In a folded card bin, each side panel meets the front wall at a vertical outside corner. A reinforcement is needed on both corners, so that the butt joint doesn't open.

Heights are from the bin's lowest front corner.
- The faces meet at 90°, and the front wall is 85 mm high.
- Both sheets are 1.5 mm card. The side panel covers the front wall's end, and its own edge stands 0.5 mm behind the front face, which leaves room for a bend.
- The bottom fold has its own guard, which reaches 16 mm up the front.
- The strip along the floor's side edge also lies on the side panel. At 14 mm behind the front face it reaches 20.7 mm up.
- The side panel has a 4 mm hole that must stay open, centred 47 mm up and 6 mm behind the front face.
- Links pass close ahead of the bin when it tips, so the front should gain less than 1 mm.
- The litter weighs 2 N in all.
- Ten pieces a year, dry use, replaceable by pupils.

An angle glued over the corner ties both faces together and puts the glue in shear. I make it from 0.5 mm card, laser cut and folded over a form with a 0.5 mm inside radius. It adds only 0.5 mm to the front.

Each leg reaches 14 mm from the corner, and the strip is 22 mm long. The front leg has less glue than the other, as its first 1.5 mm spans the side panel's edge: 12.5 × 22 = 275 mm². Even the litter's whole 2 N gives less than 0.01 MPa, so a longer strip isn't needed for strength.

The length suits the free part of the corner. Set from 21 to 43 mm up, the strip starts above the bottom guard, clears the floor's strip by 0.3 mm and ends 2 mm below the edge of the panel's hole. It is a plain symmetrical angle, so the same piece fits the left and right corners.

CAD program (FreeCAD, mm):

```python
"""Front strip.

z runs along the corner, from the strip's mid-length, which sits 32 mm above the bin's lowest front corner.
The bin's outer faces lie at x = 0 and y = 0.
"""

import math
import FreeCAD as App
import Part
from FreeCAD import Vector


def polar(radius, angle, centre=(0, 0)):
    return centre[0] + radius * math.cos(math.radians(angle)), centre[1] + radius * math.sin(math.radians(angle))


TAPE = 0.5
TAPE_W = 14
SEAM_L = {"floor": 132, "front": 22, "rear": 35, "toe": 180}

length = SEAM_L["front"]

bend = (TAPE, TAPE)
outer = Part.Arc(Vector(-TAPE, TAPE, 0), Vector(*polar(2 * TAPE, 225, bend), 0), Vector(TAPE, -TAPE, 0))
inner = Part.Arc(Vector(TAPE, 0, 0), Vector(*polar(TAPE, 225, bend), 0), Vector(0, TAPE, 0))

section = Part.Wire([
    Part.LineSegment(Vector(-TAPE, TAPE_W, 0), Vector(-TAPE, TAPE, 0)).toShape(),
    outer.toShape(),
    Part.LineSegment(Vector(TAPE, -TAPE, 0), Vector(TAPE_W, -TAPE, 0)).toShape(),
    Part.LineSegment(Vector(TAPE_W, -TAPE, 0), Vector(TAPE_W, 0, 0)).toShape(),
    Part.LineSegment(Vector(TAPE_W, 0, 0), Vector(TAPE, 0, 0)).toShape(),
    inner.toShape(),
    Part.LineSegment(Vector(0, TAPE, 0), Vector(0, TAPE_W, 0)).toShape(),
    Part.LineSegment(Vector(0, TAPE_W, 0), Vector(-TAPE, TAPE_W, 0)).toShape(),
])

strip = Part.Face(section).extrude(Vector(0, 0, length))
strip.translate(Vector(0, 0, -length / 2))

result = strip
Part.show(result)
```
